Lying across a 550 mm wide cart, this beam carries the side rails of a conveyor on two lengthwise rails below it. Measured from its middle, the lengthwise rails are at ±150 mm and have T-slots for M8 nuts in their tops; the side rails are at ±245 mm, each on a 40 × 40 mm block, also with M8 nuts in slots, and the gap between lower rails and blocks is 40 mm high. Each end bears at most 350 N, with a 50 kg tote over the beam and the belt motor on one side. The customer's fitters may want to attach cables or brackets to it later; 400 are needed a year.

The 40 mm gap and the wish to attach things later both point to standard 40 × 40 slotted profile in 6063-T6, sawn to length and anodised. Welded tube would have to be drilled for every bracket.

Each side rail stands 95 mm farther out than the lower rail, so 350 N bends the beam with 33 N m at the lower rail. Counting only the profile's four corner webs, the section modulus is 2,620 mm³ and the stress about 13 MPa, even where the screw holes cut the slots.

Screws at ±150 mm go down into the lower rails, and those at ±245 mm go up into the side rails. Each has a 14 mm counterbore 14 mm deep. That is 1 mm below the slot's floor, so the head sits on a flat ring and out of the way.

At 526 mm long, the beam supports almost all of each block and stays inside the cart's width.

The model, in CadQuery:

```python
"""Cross rail."""

import cadquery as cq

SIDES = (-1, 1)
CLEAR = {3: 3.4, 4: 4.5, 5: 5.5, 6: 6.6, 8: 9, 10: 11}  # ISO 273 medium
PROFILE, PROFILE_R, CORE_D = 40, 3, 6.8
SLOT_W, SLOT_LIP, SLOT_ROOM, SLOT_DEPTH, SLOT_FLOOR, SLOT_STEP = 8.2, 4, 20, 13, 11.4, 1
PROFILE_WALL, CORNER_VOID = 2, 6.6
HEAD_BORE = 14
HEAD_DEPTH = 14
LONG_X = 150
CROSS_L = 526
RAIL_X = 245


def slotted_profile(length):
    """Profile 40 x 40 along x: slots 8, core 6.8 for M8."""
    half, lip, floor = PROFILE / 2, PROFILE / 2 - SLOT_LIP, PROFILE / 2 - SLOT_DEPTH
    knee = floor + (SLOT_ROOM - SLOT_FLOOR) / 2
    hook, skin = SLOT_W / 2 + PROFILE_WALL, half - PROFILE_WALL
    mouth = [(SLOT_W / 2 + SLOT_STEP, half + 1), (SLOT_W / 2 + SLOT_STEP, half - SLOT_STEP), (SLOT_W / 2, half - SLOT_STEP)]
    flank = [*mouth, (SLOT_W / 2, lip), (hook, lip), (hook, skin), (SLOT_ROOM / 2, skin), (SLOT_ROOM / 2, knee), (SLOT_FLOOR / 2, floor)]
    slot = (
        cq.Workplane("YZ")
        .polyline(flank + [(-x, y) for x, y in flank[::-1]])
        .close()
        .extrude(length / 2, both=True)
    )
    core = cq.Workplane("YZ").circle(CORE_D / 2).extrude(length / 2, both=True)
    void = cq.Workplane("XY").box(length, CORNER_VOID, CORNER_VOID).edges("|X").fillet(1.5)

    profile = cq.Workplane("XY").box(length, PROFILE, PROFILE).edges("|X").fillet(PROFILE_R)
    for angle in (0, 90, 180, 270):
        profile = profile.cut(slot.rotate((0, 0, 0), (1, 0, 0), angle))
    profile = profile.cut(core)
    corner = (PROFILE - 10) / 2
    for y in SIDES:
        for z in SIDES:
            profile = profile.cut(void.translate((0, y * corner, z * corner)))
    return profile


length = CROSS_L
from_above = [(s * LONG_X, 0) for s in SIDES]
from_below = [(s * RAIL_X, 0) for s in SIDES]

top = cq.Workplane(cq.Plane((0, 0, PROFILE / 2), (1, 0, 0), (0, 0, 1)))
bottom = cq.Workplane(cq.Plane((0, 0, -PROFILE / 2), (1, 0, 0), (0, 0, -1)))

rail = (
    slotted_profile(length)
    .copyWorkplane(top)
    .pushPoints(from_above)
    .cboreHole(CLEAR[8], HEAD_BORE, HEAD_DEPTH)
    .copyWorkplane(bottom)
    .pushPoints(from_below)
    .cboreHole(CLEAR[8], HEAD_BORE, HEAD_DEPTH)
)

result = rail
```
